Nobody may switch this busway unit ON while its cover is open. A sprung pawl feels the cover and bars the slide that moves with the handle. Positions (up, toward the cover) are in mm from the pawl's pivot, a 7.9 mm stud.

- Cover: when shut, its flat inside face lies 31.5 in front of the pivot and holds the pawl back.
- Spring: 10 mm outside, 8.4 inside, 22 long as fitted, 11 N. It stands on a fixed seat at (28, 1) and pushes toward the cover.
- Blocking pin: 7.9 mm, with a 6 mm tail, carried by the pawl. It waits at (-33, -3) and must drop to (-30, -14.1) when the cover opens.
- Load: the slide's end then pushes the pin upward with up to 1,040 N, on a face whose normal leans 23° toward the cover.
- Indoors, greased. 1,500 a year.

The force to bar is 1,040 N and the spring gives only 11 N, so the spring cannot be what holds the pawl down. The geometry does it. With the pin dropped, the slide's push runs 1.3 mm from the pivot, on the side that turns the pawl further in. Pushing harder on the handle only seats it.

The pawl is a flat two-armed lever in 4 mm S355, laser-cut and zinc plated. One arm, 16 mm wide, carries the blocking pin, riveted into a 6.2 mm hole. The other reaches round to the cover and ends in a nose of 4 mm radius, which slides on the sheet without digging in.

Dropping the pin takes a 20° swing, and the nose follows the cover out by about 8 mm in that time. The bar is therefore fully in with the cover barely open.

A 6 mm tang under the nose arm enters the spring and keeps it in place. The pivot hole is reamed to 8 mm for the 7.9 mm stud.

CAD program (FreeCAD, mm):

```python
"""Pawl."""

import FreeCAD as App
import Part
from FreeCAD import Vector

DEPTH = 222
SHEET = 1.5
LEVER = 4
RIM = DEPTH - SHEET
M6 = 6
RETURN_L = 22
TANG = 6
HOLE = 8
PAWL_PIVOT = Vector(0, 178, 189)
PAWL_PIN = Vector(0, -33, -3)
PAWL_SPRING = Vector(0, 206, 190)

X = Vector(1, 0, 0)


def outline(points, radius):
    corners = [Vector(0, y, z) for y, z in points]
    plate = Part.Face(Part.makePolygon(corners + corners[:1])).extrude(X * LEVER)
    # the corner edges run through the thickness
    edges = [e for e in plate.Edges if abs(e.CenterOfMass.x - LEVER / 2) < 1e-6]
    return plate.makeFillet(radius, edges)


def slot(start, end, width):
    """Bar from start, square there, to a round end about end."""
    along = (end - start).normalize() * (width / 2)
    side = X.cross(along)
    wire = Part.Wire([
        Part.LineSegment(start + side, end + side).toShape(),
        Part.Arc(end + side, end + along, end - side).toShape(),
        Part.LineSegment(end - side, start - side).toShape(),
        Part.LineSegment(start - side, start + side).toShape(),
    ])
    return Part.Face(wire).extrude(X * LEVER)


def pierce(d, point):
    return Part.makeCylinder(d / 2, LEVER + 2, point - X, X)


at = PAWL_SPRING.y - PAWL_PIVOT.y
seat = PAWL_SPRING.z + RETURN_L - PAWL_PIVOT.z
nose = RIM - PAWL_PIVOT.z

hub = Part.makeCylinder(10, LEVER, Vector(0, 0, 0), X)
tail = slot(Vector(0, 0, 0), PAWL_PIN, 16)
arm = outline([(-6, 4), (6, -2), (16, seat), (at + 7, seat), (at + 7, nose - 2), (10, nose - 2)], 1.5)
tang = Part.makeBox(LEVER, TANG, TANG, Vector(0, at - TANG / 2, seat - TANG))
# drawn towards -x, which keeps the cylinder's seam inside the arm
tip = Part.makeCylinder(4, LEVER, Vector(LEVER, at, nose - 4), -X)

pawl = hub.multiFuse([tail, arm, tang, tip]).removeSplitter()
pawl = pawl.cut(pierce(HOLE, Vector(0, 0, 0)))
pawl = pawl.cut(pierce(M6 + 0.2, PAWL_PIN))

result = pawl
Part.show(result)
```
